This is the arm of a clamp for T-slot tables, 8,000 a year, in coolant and chips. It tilts on a foot to press on work 0 to 70 mm high, while a saddle on top pulls it down with up to 79 kN through a bolt; at least 50 kN must reach the work with the bolt at its closest. The bolt stands 40 to 85 mm behind the contact, in steps of 16 mm or less. Turned over, it clamps low work with a wider contact.

Saddle and foot are identical. From the axis of a half-round rib, R5 and 62 mm long across the arm, the flat outer face is 28 mm away. A 26 mm square sleeve with R7.5 corners reaches 29.5 mm into the arm, then two side ears to 37 mm, bent out to 14.8 mm from the centreline. Both must stay captive, yet lift and step. Room in plan is 210 x 70 mm.

79 kN on a short lever calls for tempered steel, and 8,000 a year pays for dies, so I forge the arm flat in 42CrMo4, at 187 x 62 x 42 mm. Two rails carry six notches above and six below, at 14 mm pitch. They open toward the dies and need no cutting. With the foot in its outermost notch and the bolt in the first, 40 mm behind the contact and 103 mm from the foot, 79 x 103 / 143 = 57 kN reaches the work; from the second notch it is only 49 kN.

The notches are R5.25, close to the R5 rib: on two 9.1 mm lands the contact pressure is about 1,230 MPa. At 4.5 mm deep they let go after a small lift.

The slot has 7° of draft and is 31.5 mm wide at mid-height. There, punching the web leaves a 3 mm ledge with a 26.8 mm gap: it guides the sleeves, and the ears catch behind it after 9.5 mm of lift.

One nose is 30 mm wide with a rounded bead, which gives a clear contact line at any tilt. The other is plain and 36 mm wide, and lies flush on work about 24 mm high. The notch roots are highly stressed and need a fatigue test.

CAD program (CadQuery, mm):

```python
"""The clamp's arm: origin at its middle, the saddle's side up, the beaded nose toward -x.

The flat nose is toward +x, its clamping face up until the arm is turned over.
The seated ribs' axes lie 21.5 mm above (saddle) and below (foot) the origin.
"""

import cadquery as cq
from math import radians, sin, tan

LENGTH, WIDTH, HEIGHT = 187, 62, 42
DRAFT, SLOT_DRAFT, EDGE_R, CORNER_R = 5, 7, 1.5, 4
PARTING, BAND, BAND_PROUD = -1, 6, 0.1  # the trimmed band round the outside
NOTCHES, PITCH, NOTCH_R, NOTCH_DEPTH, TOOTH_R, FLANK = 6, 14, 5.25, 4.5, 2, 25
BEAD_REACH, FLAT_REACH, RAMP_START = 44, 40, 8  # from a row's first notch to its nose, and to the top of the ramp
BEAD_WIDTH, BEAD_CORNER_X, BEAD_Z, BEAD_THICK, BEAD_R, BACK_X, BACK_R = 30, -75, -14.5, 27, 4, -82, 15
GROOVE = [(-69.5, -17.5, 3), (-78.5, -9, 6), (-86.5, BEAD_Z, BEAD_R)]  # x, z, radius
FLAT_WIDTH, FLAT_CORNER_X, FLAT_Z, FLAT_THICK, HEEL_X = 36, 79.5, 17, 22, 78  # the flat nose's underside
SLOT_X, SLOT_CENTRES, SLOT_WIDTH = 2, 123, 31.5
LEDGE, LEDGE_R, LEDGE_PLAY = 3, 2, 0.8  # thickness, and the sleeve's play between the ledges
SLEEVE = 26
UPPER_NOTCHES = [BEAD_REACH - LENGTH / 2 + i * PITCH for i in range(NOTCHES)]
LOWER_NOTCHES = [LENGTH / 2 - FLAT_REACH - i * PITCH for i in range(NOTCHES)]
LEDGE_GAP = SLEEVE + LEDGE_PLAY


def body_plan(radius, overrun=0):
    """Corners (x, y, radius) of the body from above; the slanted faces may run on past the noses."""
    side = []
    for way, corner, width in ((-1, BEAD_CORNER_X, BEAD_WIDTH), (1, FLAT_CORNER_X, FLAT_WIDTH)):
        slope = (WIDTH - width) / (LENGTH - 2 * abs(corner))
        side += [(corner, -WIDTH / 2), (way * (LENGTH / 2 + overrun), slope * overrun - width / 2)][::way]
    return [(x, y, radius) for x, y in side + [(x, -y) for x, y in reversed(side)]]


def body_side(way):
    """Corners (x, z, radius) of the body from the side, above (1) or below (-1) the parting."""
    def nose(end, z, radius):
        return end * (LENGTH / 2 - BAND_PROUD - abs(z - PARTING) * tan(radians(DRAFT))), z, radius

    top, depth = way * HEIGHT / 2, way * (NOTCH_DEPTH - NOTCH_R + NOTCH_R / sin(radians(FLANK)))
    mouth = depth * tan(radians(FLANK))
    notches = UPPER_NOTCHES if way == 1 else LOWER_NOTCHES
    row = [(notches[0] - way * RAMP_START, top, TOOTH_R)]
    for x in notches:
        row += [(x - mouth, top, TOOTH_R), (x, top - depth, NOTCH_R), (x + mouth, top, TOOTH_R)]
    back, heel = BEAD_Z + BEAD_THICK, FLAT_Z - FLAT_THICK
    if way == 1:
        corners = [nose(-1, back, BEAD_R), (BACK_X, back, BACK_R), *row, nose(1, FLAT_Z, TOOTH_R)]
    else:
        corners = [nose(1, heel, TOOTH_R), (HEEL_X, heel, CORNER_R), *row, *GROOVE, nose(-1, BEAD_Z, BEAD_R)]
    return [nose(-way, PARTING, 0), *corners, nose(way, PARTING, 0)]


def outline(workplane, corners):
    """Draw a closed outline through corners (x, y, radius), each rounded to its radius."""
    points = [cq.Vector(x, y, 0) for x, y, _ in corners]
    arcs = []
    for i, (_, _, radius) in enumerate(corners):
        point = points[i]
        before = (points[i - 1] - point).normalized()
        after = (points[(i + 1) % len(points)] - point).normalized()
        half_angle = before.getAngle(after) / 2
        reach = radius / tan(half_angle)
        middle = point + (before + after).normalized() * (radius / sin(half_angle) - radius)
        arcs.append((radius, point + before * reach, middle, point + after * reach))

    first = arcs[0][3]
    workplane = workplane.moveTo(first.x, first.y)
    for radius, start, middle, end in arcs[1:] + arcs[:1]:
        workplane = workplane.lineTo(start.x, start.y)
        if radius:
            workplane = workplane.threePointArc((middle.x, middle.y), (end.x, end.y))
    return workplane.close()


def body_half(way):
    """What the upper (1) or lower (-1) forging die forms."""
    parting = cq.Plane((0, 0, PARTING), (1, 0, 0), (0, 0, way))
    web = cq.Plane((0, 0, way * LEDGE / 2), (1, 0, 0), (0, 0, way))
    side = outline(cq.Workplane("XZ", origin=(0, WIDTH, 0)), body_side(way)).extrude(2 * WIDTH)
    slot = (
        cq.Workplane(web)
        .moveTo(SLOT_X, 0)
        .slot2D(SLOT_CENTRES + SLOT_WIDTH, SLOT_WIDTH)
        .extrude(HEIGHT, taper=-SLOT_DRAFT)
    )
    half = (
        outline(cq.Workplane(parting), body_plan(CORNER_R, overrun=CORNER_R))
        .offset2D(-BAND_PROUD)
        .extrude(HEIGHT, taper=DRAFT)
        .intersect(side)
        .cut(slot)
    )
    # Round the rims where the faces that run across the body meet its outer and inner walls
    half = (
        half.faces()
        .filter(lambda face: face.geomType() != "CONE" and abs(face.normalAt().y) < 0.01)
        .edges("not |Y")
        .filter(lambda edge: abs(edge.Center().z) > LEDGE / 2 + 0.01)
        .fillet(EDGE_R)
    )
    return (
        half.faces(cq.selectors.NearestToPointSelector((SLOT_X, 0, way * LEDGE / 2)))
        .edges()
        .fillet(LEDGE_R)
    )


band = (
    outline(cq.Workplane("XY", origin=(0, 0, PARTING - BAND / 2)), body_plan(CORNER_R / 2))
    .moveTo(SLOT_X, 0)
    .slot2D(SLOT_CENTRES + SLOT_WIDTH + BAND, SLOT_WIDTH + BAND)
    .extrude(BAND)
)
# Punching the web leaves the ledge that keeps saddle and foot captive
punch = (
    cq.Workplane("XY", origin=(0, 0, -LEDGE))
    .moveTo(SLOT_X, 0)
    .slot2D(SLOT_CENTRES + LEDGE_GAP, LEDGE_GAP)
    .extrude(2 * LEDGE)
)

result = body_half(1).union(body_half(-1)).union(band).cut(punch)
```
